Users lift this lid to change optical filters with both hands, and put small things down on it when it is shut. Datum: the bench under the cabinet's middle, x right, y back, z up.
- It continues the deck below, which ends at z = 345. The walls lean in 1° from a plan at z = 272 of 580 x 410 mm with 50 mm corners. At the front right the plan steps in 16 mm, from x = 68 and y = -15, with a 160 mm corner.
- Four rear hinges at x = ±60 and ±180; each takes two M4 screws in the lid, 25 mm apart, at z = 357.7. Together they hold 3.2 N m, about a line close behind the rear wall.
- Room below: folded straps reach z = 388.5 near both sides.
- Top no higher than z = 420.
- 400 a year, no hard tool.

Weight decides the wall, since four hinges with 3.2 N m must hold the lid at any angle. At 3 mm, PC-ABS gives about 1.1 kg, with its centre some 210 mm from the hinge line: 1.1 x 9.81 x 0.21 = 2.3 N m. That leaves some torque for a handle and other fittings.

A shell 577 mm long without a hard tool points to pressure forming in a hollow tool, then trimming and drilling. The 1° lean of the deck's walls carries on up the lid and serves as draft. The outer top edge is rounded to 5 mm.

The top is a shelf at z = 395, whose underside at 392 clears the folded straps. A rim about 19 mm wide at its top and 7 mm higher runs along the left, the back and the rear part of the right side, so things don't roll off there. Its inner flank slopes so that it leaves the tool. Eleven low ribs, 45 mm apart, run from front to back.

The lower edge stops 0.5 mm above the deck. Eight 4.5 mm holes take the hinge screws.

CAD program (build123d, mm):

```python
"""Lid."""

from functools import cache
from math import radians, tan
from build123d import *

TOP = (Align.CENTER, Align.CENTER, Align.MAX)
UP = (0, 0, 1)
CUT = Mode.SUBTRACT
CLEAR = {3: 3.4, 4: 4.5}
SIDE, FACE, CORNER_R = 290, 205, 50  # half width, half depth
WALL, GAP, DRAFT = 3, 0.5, 1
STEP, STEP_R, FASCIA_R = 16, 8, 160  # bevels where the plan steps in at the front right, their rounding, and the curved corner between them
BAY_X, BAY_Y = 68, -15
PILLAR_TOP = 272
DECK_TOP = 345
SHELF_Z = 395
HEIGHT = 402
LID_Z = DECK_TOP + GAP
LID_RIM, RIB_PITCH, RIB_H = 20, 45, 1


def lean(z):
    """How far the draft has moved the wall of deck and lid inward at height z."""
    return (z - PILLAR_TOP) * tan(radians(DRAFT))


HINGES = [Pos(x, FACE - lean(LID_Z - GAP / 2), LID_Z - GAP / 2) * Rot(DRAFT - 90, 0, 0) * Rot(0, 0, 180) for x in (-180, -60, 60, 180)]
HINGE_T = 5
HINGE_PITCH = 25
HINGE_HOLES = [Pos(x * HINGE_PITCH / 2, y * HINGE_PITCH / 2, HINGE_T) for y in (-1, 1) for x in (-1, 1)]
HINGE_SCREWS = [[hinge * hole for hinge in HINGES for hole in row] for row in (HINGE_HOLES[:2], HINGE_HOLES[2:])]  # in the deck, in the lid


def drill(places, d, depth):
    with Locations(*places):
        Cylinder(d / 2, depth, align=TOP, mode=CUT)


def rounded(*corners):
    """An outline through corners (x, y) or (x, y, radius), anticlockwise."""
    with BuildSketch() as plan:
        Polygon(*[corner[:2] for corner in corners])
        for x, y, r in (corner for corner in corners if len(corner) > 2):
            fillet(plan.vertices().sort_by_distance((x, y, 0))[0], r)
    return plan.sketch


def oblong(x0, x1, y0, y1, r):
    return rounded((x0, y0, r), (x1, y0, r), (x1, y1, r), (x0, y1, r))


def inset(outline, amount):
    with BuildSketch() as plan:
        add(outline)
        if amount:
            offset(amount=-amount)
    return plan.sketch


def prism(outline, z0, z1, draft=0, edge=0, plane=Plane.XY):
    """The outline, drawn at z0, carried up or down to z1; it narrows by the draft, and its far edge is rounded."""
    with BuildPart() as body:
        extrude(outline, abs(z1 - z0), dir=UP, taper=draft)
        if edge:
            fillet(body.faces().sort_by(Axis.Z)[-1].edges(), edge)
    return plane * Pos(0, 0, z0) * (body.part if z1 > z0 else body.part.mirror(Plane.XY))


def ridge(x, y0, y1, z, half, height, slope):
    """A low bead that runs from front to back."""
    return prism(oblong(x - half, x + half, y0, y1, half - 0.5), z - GAP, z + height, 90 - slope)


@cache
def cabinet(inward):
    """The cabinet's plan, moved inward."""
    return inset(rounded((-SIDE, -FACE, CORNER_R), (BAY_X - STEP, -FACE, STEP_R), (BAY_X, STEP - FACE, STEP_R), (SIDE - STEP, STEP - FACE, FASCIA_R),
                         (SIDE - STEP, BAY_Y, STEP_R), (SIDE, BAY_Y + STEP, STEP_R), (SIDE, FACE, CORNER_R), (-SIDE, FACE, CORNER_R)), inward)


def lid_form(t):
    """The lid's outside, or with t = WALL its inside: a shelf with ribs, and a rim on three sides."""
    plan, x, y = cabinet(lean(LID_Z) + t), SIDE - LID_RIM, FACE - LID_RIM
    shelf = rounded((-x, -2 * FACE), (2 * SIDE, -2 * FACE), (2 * SIDE, BAY_Y, 30), (x, BAY_Y, 12), (x, y, 30), (-x, y, 30))
    with BuildPart() as form:
        add(prism(plan, LID_Z, HEIGHT - t, DRAFT, 5 - t))
        add(prism(inset(shelf, -0.4 * t), HEIGHT + 1 - t, SHELF_Z - 6 - t, 40), mode=CUT)
        add(prism(plan, LID_Z, SHELF_Z - t, DRAFT, 5 - t))
        add([ridge(i * RIB_PITCH, -165 if i < 4 else -110, 160, SHELF_Z - t, 8, RIB_H, 15) for i in range(-5, 6)])
    return form.part


with BuildPart() as lid:
    add(lid_form(0))
    add(lid_form(WALL), mode=CUT)
    drill(HINGE_SCREWS[1], CLEAR[4], 10)

result = lid.part
```
